The eye end of a small brass telescope needs a finished rim that people put their eye to. It must also hold the eyepiece in. Take the drawtube's rear end face as datum.

The drawtube is 19 mm in diameter, threaded M19 x 0.5 outside over its last 5.5 mm. The eyepiece's flange, 18.3 mm in diameter and 1 mm thick, lies on the end face and must be clamped there. Behind the flange the eyepiece is 14 mm in diameter and ends at 6.5 mm. Its last lens face is at 5.5 mm, and the eye should be at 16.5 mm, so keep the rim as far forward as you can. The light is 7.5 mm wide just behind the eyepiece and narrows from there.

Someone may pull on this part with 50 N. It touches skin, it's always on view, and it is unscrewed for cleaning. We need 1,200 a year.

Eye comfort sets the length. Behind the eyepiece's end I leave 0.5 mm of clearance and a 1.5 mm wall, which puts the rim 8.5 mm behind the datum. The eye then has 8 mm to spare, still tight for glasses.

The cup is turned from C360 bar, 14 mm long. The front 6.5 mm is threaded M19 x 0.5, with 1 mm reliefs at both ends. The mouth relief clears the run-out of the drawtube's thread, and the inner one lets the shoulder reach the flange. Behind the shoulder a 15 mm bore clears the 14 mm eyepiece.

The eye opening is 9 mm, wider than the 7.5 mm beam, with a 0.8 mm chamfer.

Outside, a 21.6 mm bead stiffens the thin mouth. A 20.8 mm neck flares to 23.4 mm, which gives fingers a hold for unscrewing. The rear edge is rounded to 1.5 mm for the skin. The finish is antique brass under lacquer.

CAD program (FreeCAD, mm):

```python
"""Eyecup. z = 0 is its mouth, 5.5 mm in front of the drawtube's rear end face; z runs toward the eye."""

import math

import FreeCAD as App
import Part
from FreeCAD import Vector

RELIEF = 1
DRAW_D = 19
CUP_BEAD_D, CUP_BEAD_L, CUP_NECK_D, CUP_D, CUP_L, CUP_FLARE, CUP_RIM, CUP_ROUND = 21.6, 2.5, 20.8, 23.4, 14, 4, 10, 1.5
CUP_SEAT, CUP_BORE, CUP_WALL, CUP_HOLE = 6.5, 15, 1.5, 9
CUP_CHAMFER = 0.8


def disc(d, z0, z1):
    """A round step, or a bore, from z0 to z1."""
    return Part.makeCylinder(d / 2, z1 - z0, Vector(0, 0, z0))


# the flare leaves the neck tangentially and ends at the rim
flare_x, flare_z = (CUP_D - CUP_NECK_D) / 2, CUP_RIM - CUP_FLARE
flare_r = (flare_x**2 + flare_z**2) / (2 * flare_x)
half = math.asin(flare_z / flare_r) / 2
flare_mid = Vector(CUP_NECK_D / 2 + flare_r * (1 - math.cos(half)), 0, CUP_FLARE + flare_r * math.sin(half))

round_in = CUP_ROUND * (1 - math.sqrt(0.5))
round_mid = Vector(CUP_D / 2 - round_in, 0, CUP_L - round_in)

neck_top = Vector(CUP_NECK_D / 2, 0, CUP_FLARE)
rim = Vector(CUP_D / 2, 0, CUP_RIM)
round_start = Vector(CUP_D / 2, 0, CUP_L - CUP_ROUND)
round_end = Vector(CUP_D / 2 - CUP_ROUND, 0, CUP_L)

lower = Part.makePolygon([
    Vector(0, 0, 0),
    Vector(CUP_BEAD_D / 2, 0, 0),
    Vector(CUP_BEAD_D / 2, 0, CUP_BEAD_L),
    Vector(CUP_NECK_D / 2, 0, CUP_BEAD_L),
    neck_top,
])
upper = [
    Part.Arc(neck_top, flare_mid, rim).toShape(),
    Part.makeLine(rim, round_start),
    Part.Arc(round_start, round_mid, round_end).toShape(),
    Part.makeLine(round_end, Vector(0, 0, CUP_L)),
    Part.makeLine(Vector(0, 0, CUP_L), Vector(0, 0, 0)),
]
profile = Part.Face(Part.Wire(lower.Edges + upper))
cup = profile.revolve(Vector(0, 0, 0), Vector(0, 0, 1), 360)

cup = cup.cut(disc(DRAW_D, 0, CUP_SEAT))
for start in (0, CUP_SEAT - RELIEF):  # the mouth clears the run-out of the drawtube's thread
    cup = cup.cut(disc(DRAW_D + 0.2, start, start + RELIEF))
cup = cup.cut(disc(CUP_BORE, 0, CUP_L - CUP_WALL))
cup = cup.cut(disc(CUP_HOLE, 0, CUP_L))
cup = cup.cut(Part.makeCone(CUP_HOLE / 2, CUP_HOLE / 2 + CUP_CHAMFER, CUP_CHAMFER, Vector(0, 0, CUP_L - CUP_CHAMFER)))

result = cup
Part.show(result)
```
